A holding brake hangs below a small servo motor, with a belt pulley between them. Spacers join the two plates and must keep the brake centred on the motor's shaft.
- Gap between the plates: 32 mm. The upper plate is 4 mm thick, the lower 3.6 mm.
- Three spacers a motor, 35 mm from the shaft. The plates have reamed Ø6 holes there.
- An M4 screw comes from each side. The upper enters the plate's hole and goes 9 mm past the plate's top face; the lower goes 10 mm past the lower plate's underside.
- The belt and the motor's mounting posts leave each spacer a space of Ø14.
- Load: 1 N m of brake torque and a brake of 0.33 kg.
- 9,000 a year, for two motors in each robot.

Screws in clearance holes would let the brake sit off centre, so each end of the spacer has its own spigot. It is Ø5.98 in the Ø6 reamed hole and 2.5 long, shorter than either plate, so the screw clamps the plate against the shoulder and not the spigot.

The body is hexagon bar, 10 across flats. A spanner holds it while the screws are tightened, and at 11.5 over the corners it stays inside the Ø14 that is free. The shoulders are 32 apart.

Strength hardly matters: 1 N m over three spacers at 35 mm is under 10 N each. At this number, cutting time does, so I use free-cutting steel, sawn, then faced, tapped and turned at each end in a collet, and blackened. The threads are 11 deep, more than the 7.5 and 8.9 that the screws enter, and leave a solid core between them.

CAD program (build123d, mm):

```python
"""Brake spacer."""

import math
from build123d import *

PITCH = {3: 0.5, 4: 0.7, 5: 0.8, 6: 1, 8: 1.25, 10: 1.5, 12: 1.75}
TAP_DRILL = {3: 2.5, 4: 3.3, 5: 4.2, 6: 5, 8: 6.8, 10: 8.5, 12: 10.2}
RUN_OUT = 4  # pitches of drilled hole under a blind thread
SPACER_L = 32
SPACER_AF, SPACER_SPIGOT, SPACER_SPIGOT_L, SPACER_THREAD, SPIGOT_PLAY = 10, 6, 2.5, 11, 0.02  # spigots in reamed holes centre the brake on the motor
FLIP = Rot(180, 0, 0)


def tan(degrees):
    return math.tan(math.radians(degrees))


def turned(profile):
    """A body of revolution about z from (diameter, z) corners."""
    with BuildPart() as body:
        with BuildSketch(Plane.XZ):
            Polygon(*[(d / 2, z) for d, z in profile], align=None)
        revolve(axis=Axis.Z)
    return body.part


def drilled_depth(m, depth):
    return depth + RUN_OUT * PITCH[m]


def tapped(m, depth):
    """Cutter for a blind thread that goes down from z = 0."""
    bottom = drilled_depth(m, depth)
    return turned([(0, 0), (m, 0), (m, -depth), (TAP_DRILL[m], -depth), (TAP_DRILL[m], -bottom), (0, -bottom - TAP_DRILL[m] / 2 * tan(20))])


SPACER_END = [(SPACER_SPIGOT - 0.6, SPACER_SPIGOT_L), (SPACER_SPIGOT - SPIGOT_PLAY, SPACER_SPIGOT_L - 0.3), (SPACER_SPIGOT - SPIGOT_PLAY, 0)]  # from its shoulder


def hexagon(across, z=0):
    with BuildSketch(Plane.XY.offset(z)) as section:
        RegularPolygon(across / 2, 6, major_radius=False)
    return section.sketch


with BuildPart() as spacer:
    extrude(hexagon(SPACER_AF), SPACER_L)
    with Locations(FLIP, Pos(0, 0, SPACER_L)):
        add(turned([(0, SPACER_SPIGOT_L), *SPACER_END, (0, 0)]))
        with Locations((0, 0, SPACER_SPIGOT_L)):
            add(tapped(4, SPACER_THREAD), mode=Mode.SUBTRACT)

result = spacer.part
```
